This piece carries one load wheel of a counterbalanced forklift and one end of the mast's pivot. Datum: x from the steering axis, y from the centre line, z from the floor.

- It is welded to a cross wall whose front face is x = 1,085, from z = 40 up.
- The wheel's stub axle bolts to its outer face, y = 344, at x = 1,250, z = 100: spigot 50 mm, flange 110 mm, six M12 on an 82 mm circle.
- A 30 mm pivot pin passes at x = 1,150, z = 200. The mast's side is at y = 315.
- A hose passes over it at z = 276, 25 mm across. A ram foot on the mast, x = 1,203 to 1,287, has screw heads down to z = 228 and sinks 5 mm in tilting.

The wheel pushes up with 13.2 kN at y = 395. The pin brings up to 17 kN, shared with a second lug. Make 120 a year.

Wheel and pivot both hang on one 25 mm S355 plate, lasered and welded edge-on to the wall. The plate fills y = 319 to 344 and leaves 4 mm to the mast.

At the wall it is 200 mm high. The wheel bends it with 13.2 kN x 165 mm = 2.2 kN m, which is 13 MPa. The wheel also stands 63.5 mm outside the plate's middle and twists it with 0.84 kN m, about 22 MPa. The 25 mm keep both low and give the M12 threads two diameters of depth.

The top edge stops at z = 240, under the hose, then slopes down to the front to clear the ram foot when the mast tilts forward. Large front corners follow the axle flange.

The laser cuts the pivot and spigot holes small. They are bored after welding, because weld shrinkage would otherwise put the two sides out of line.

The model, in FreeCAD:

```python
"""Axle beam, drawn flat: x runs from the steering axis, y is the height above the floor, and z runs through the plate's thickness from one face."""

from math import cos, pi, radians, sin, tan
import FreeCAD as App
import Part
from FreeCAD import Vector


def ring(radius, count, start=0):
    return [(radius * cos(radians(start + 360 * k / count)), radius * sin(radians(start + 360 * k / count))) for k in range(count)]


CLEAR = {3: 3.4, 4: 4.5, 5: 5.5, 6: 6.6, 8: 9, 10: 11, 12: 13.5, 16: 18}
EDGE_BREAK = 0.3  # on cut edges that a hand meets: large pieces are brushed before they are coated, small ones tumbled
FLOOR_Z = 40
WALL_X = 1060
WALL_T = 25
WALL_FACE = WALL_X + WALL_T
WHEELBASE = 1250
LOAD_R = 100
BEAM_T = 25
BEAM_TOP = 240
BEAM_OUTLINE = [(WALL_FACE, FLOOR_Z), (1312, 38, 55), (1312, 165, 45), (1183, BEAM_TOP, 20), (WALL_FACE, BEAM_TOP)]
AXLE_BOLTS = ring(41, 6)
AXLE_PILOT = 50
PIVOT = (1150, 200)
PIVOT_D = 30


def figure(points):
    """A polygon with rounded corners."""
    corners = [Vector(p[0], p[1], 0) for p in points]
    arcs, ends = [], []
    for i, p in enumerate(points):
        corner = corners[i]
        if len(p) > 2 and p[2]:
            r = p[2]
            back = (corners[i - 1] - corner).normalize()
            ahead = (corners[(i + 1) % len(corners)] - corner).normalize()
            half = back.getAngle(ahead) / 2
            inward = (back + ahead).normalize()
            start = corner + back * (r / tan(half))
            end = corner + ahead * (r / tan(half))
            middle = corner + inward * (r / sin(half) - r)
            arcs.append(Part.Arc(start, middle, end).toShape())
            ends.append((start, end))
        else:
            arcs.append(None)
            ends.append((corner, corner))
    edges = []
    for i, arc in enumerate(arcs):
        if arc:
            edges.append(arc)
        edges.append(Part.LineSegment(ends[i][1], ends[(i + 1) % len(ends)][0]).toShape())
    return Part.Face(Part.Wire(edges))


def holes(d, at):
    return [Part.makeCylinder(d / 2, BEAM_T + 2, Vector(x, y, -1)) for x, y in at]


def break_edges(sheet, thick, size):
    """Chamfers a sheet's outline and openings on both sides, all but the small screw holes. A size of 0 leaves the sheet as cut."""
    if not size:
        return sheet
    edges = []
    for e in sheet.Edges:
        on_face = e.BoundBox.ZLength < 0.01 and min(abs(e.CenterOfMass.z), abs(e.CenterOfMass.z - thick)) < 0.01
        small_hole = len(e.Vertexes) == 1 and e.Length <= pi * CLEAR[12] + size
        if on_face and not small_hole:
            edges.append(e)
    return sheet.makeChamfer(size, edges)


plate = figure(BEAM_OUTLINE).extrude(Vector(0, 0, BEAM_T))
plate = plate.cut(
    holes(AXLE_PILOT, [(WHEELBASE, LOAD_R)])
    + holes(12, [(WHEELBASE + x, LOAD_R + y) for x, y in AXLE_BOLTS])
    + holes(PIVOT_D, [PIVOT])
)
plate = break_edges(plate, BEAM_T, EDGE_BREAK)

result = plate
Part.show(result)
```
